The lid covers the whole top of a warehouse robot. Staff lift it off by hand, without tools, to reach the batteries and the hoist, and it should lie flush with the rim around it.

Zero is the rim's top, over the middle of the body; x across, y forward, in mm.
- Opening: x ±303, y -203 to 708. A ledge 10 wide runs round it, 2 below the rim's top.
- A cross tie at y 450 to 490 also stands up to 2 below the top.
- An emergency stop with a 58 mm collar comes up through the lid at x 218, y 110.
- Near the rear edge, between y -188 and -148, post tops stand 19 below the rim's top. The batteries' tops are 22 below.

The lid bears only its own weight. Robots brake at up to 3 m/s² and are handled roughly between sites. The hall is dry and dusty. We make 2,000 robots a year, with one lid each.

Flush on a ledge 2 mm deep means 2 mm sheet. I use 5052 aluminium, laser-cut, folded and powder coated. At about 0.56 m² the lid weighs some 3 kg, so one person can lift it.

No fasteners hold it to the rim, so it must be strapped down for transport between sites. It drops into the rim with 1 mm of play all round, so braking can shift it by 2 mm at most, from one side to the other, and it rests 9 mm wide on the ledge and on the cross tie.

The hand grip is folded into the sheet: a trough along the rear edge, 32 mm wide inside and 15 mm deep, with upright walls. Its underside is 17 mm below the rim's top, 2 mm above the posts, so it cannot be deeper. The trough is 584 mm long and fits between the side ledges, which are 586 mm apart and stay uncovered beside it. Its four bends also stiffen that edge.

The trough alone is not a sure grip: fingers find no edge to get under, and would have to hold some 16 N at that end by pressing outward on smooth, dusty walls. So two loops of 25 mm polyester webbing lie flat in the trough, whose floor is 28 mm wide between the bends. They raise the rear edge, and hands then fit under the lid's sides. Each loop is a 240 mm strip folded double, which lies toward the middle. Its ends are held to the trough's floor at x ±120 by a 4 mm blind rivet, with a washer on the webbing and the rivet's head underneath. The head is less than 2 mm high, and the battery is 5 mm below the floor. The rivet holes are cut at 4.3 mm, because the powder coat narrows them by some 0.2 mm. The loops are riveted on after coating; the model has their holes only.

A 62 mm hole clears the stop's collar by 2 mm all round, so the lid lifts straight off over it.

The model, in build123d:

```python
"""Lid. It lies on the rim's ledge; the trough along its rear edge is the hand grip, with two webbing loops riveted to its floor.

Here z counts from the track floor: the rim's top, which is the brief's zero, lies at z = 497.
"""

import math
from build123d import *

Z = Vector(0, 0, 1)
RIM_X, RIM_REAR, RIM_FRONT = 333, -233, 738
RIM_TOP = 497
RIM_W = 30
RIM_LEDGE = 10
RIM_IN = RIM_X - RIM_W
LID_T, LID_GAP, TROUGH_DEPTH, TROUGH_Y = 2, 1, 15, (-184, -150)
STOP_AT, STOP_COLLAR_D = (218, 110), 58
LOOP_RIVETS, LOOP_RIVET_HOLE = [(x, sum(TROUGH_Y) / 2) for x in (-120, 120)], 4.3  # 4 mm blind rivets; the hole allows for the powder coat


def span(x0, x1, y0, y1, radius=0, mode=Mode.ADD):
    """A rectangle between two pairs of coordinates."""
    with Locations(((x0 + x1) / 2, (y0 + y1) / 2)):
        if radius:
            RectangleRounded(abs(x1 - x0), abs(y1 - y0), radius, mode=mode)
        else:
            Rectangle(abs(x1 - x0), abs(y1 - y0), mode=mode)


def discs(d, points, mode=Mode.ADD):
    with Locations(*points):
        Circle(d / 2, mode=mode)


def pierce(d, points):
    discs(d, points, Mode.SUBTRACT)


def fold(plane, points, thickness, radius, start, end):
    """Bent sheet: points are the corners of its middle line in the plane; it runs from start to end along the plane's normal."""
    corners = [Vector(p) for p in points]
    ways = [(b - a).normalized() for a, b in zip(corners, corners[1:])]
    edges, tips = [], []
    for offset in (-thickness / 2, thickness / 2):
        first = here = corners[0] + Z.cross(ways[0]) * offset
        for corner, before, after in zip(corners[1:], ways, ways[1:]):
            hand, half = math.copysign(1, before.cross(after).Z), math.radians(before.get_angle(after)) / 2
            inward = (after - before).normalized()
            centre = corner + inward * ((radius + thickness / 2) / math.cos(half))
            r = radius + thickness / 2 - hand * offset
            arc = [centre - Z.cross(before) * hand * r, centre - inward * r, centre - Z.cross(after) * hand * r]
            edges += [Edge.make_line(here, arc[0]), Edge.make_three_point_arc(*arc)]
            here = arc[2]
        tips.append((first, corners[-1] + Z.cross(ways[-1]) * offset))
        edges.append(Edge.make_line(here, tips[-1][1]))
    section = Face(Wire(edges + [Edge.make_line(a, b) for a, b in zip(*tips)]))
    extrude(plane.offset(start) * section, end - start, dir=plane.z_dir)


mid, half = RIM_TOP - LID_T / 2, RIM_IN - RIM_LEDGE - 1
rear, front = TROUGH_Y
flat_from = front + 6
trough = [(rear, mid), (rear, mid - TROUGH_DEPTH), (front, mid - TROUGH_DEPTH), (front, mid)]
with BuildPart() as lid:
    with BuildSketch(Plane.XY.offset(RIM_TOP - LID_T)):
        span(LID_GAP - RIM_IN, RIM_IN - LID_GAP, flat_from, RIM_FRONT - RIM_W - LID_GAP, 2)
        pierce(STOP_COLLAR_D + 4, [STOP_AT])
    extrude(amount=LID_T)
    fold(Plane.YZ, [(RIM_REAR + RIM_W + LID_GAP, mid), *trough, (flat_from, mid)], LID_T, LID_T, -half, half)
    with BuildSketch(Plane.XY.offset(RIM_TOP - LID_T - TROUGH_DEPTH)):  # the webbing loops are riveted to the trough's floor
        discs(LOOP_RIVET_HOLE, LOOP_RIVETS)
    extrude(amount=LID_T, mode=Mode.SUBTRACT)

result = lid.part
```
